A rigid board in a work vest presses on the wearer's back through two long pads, one each side of the spine. Between them the bare board and four screw heads are left exposed. This part covers them.

Datum: the middle of the screw pattern on the board; x across, y up.

- Screws at x ±14, y ±7.5. Their heads are 5.7 mm wide and 1.65 mm high.
- The two back pads are 10 mm thick, and their inner edges are at x = ±42. They must go on carrying the push.
- Between them the board reaches from y = −60 to y = 30.
- The screws must stay reachable with a hex key.
- Sweat, dust and constant flexing against clothing.
- 100 a year.

The spine itself should carry no load, so this foam is 8 mm thick where the pads beside it are 10. The wearer meets it only after the pads have given 2 mm.

It measures 82 × 90 mm. That covers the board's full height between the pads and leaves 1 mm to each of them, so it doesn't push them aside when squeezed. Corners of 6 mm radius are less likely to peel.

Four 7 mm holes let the screw heads sit on the board instead of crushing the foam. The heads end more than 6 mm below the surface, out of reach of the back, and a key still goes straight in. The piece is one flat outline with round holes, cut from foam sheet and glued to the board.

The part in CadQuery (millimetres):

```python
"""Spine pad. Covers the board between the back pads; the screw heads lie deep in its holes"""

import cadquery as cq

CARRIAGE_SCREWS = [(x, y) for x in (-14, 14) for y in (-7.5, 7.5)]
VEST_PAD = 10
PAD_X = 72
PAD_W = 60
BRIDGE = (-60, 30)

piece = (
    cq.Workplane("XY", origin=(0, BRIDGE[0], 0))
    .box(2 * (PAD_X - PAD_W / 2 - 1), BRIDGE[1] - BRIDGE[0], VEST_PAD - 2, centered=(True, False, False))
    .edges("|Z")
    .fillet(6)
    .faces(">Z")
    .workplane(origin=(0, 0, 0))
    .pushPoints(CARRIAGE_SCREWS)
    .hole(7)
)

result = piece
```
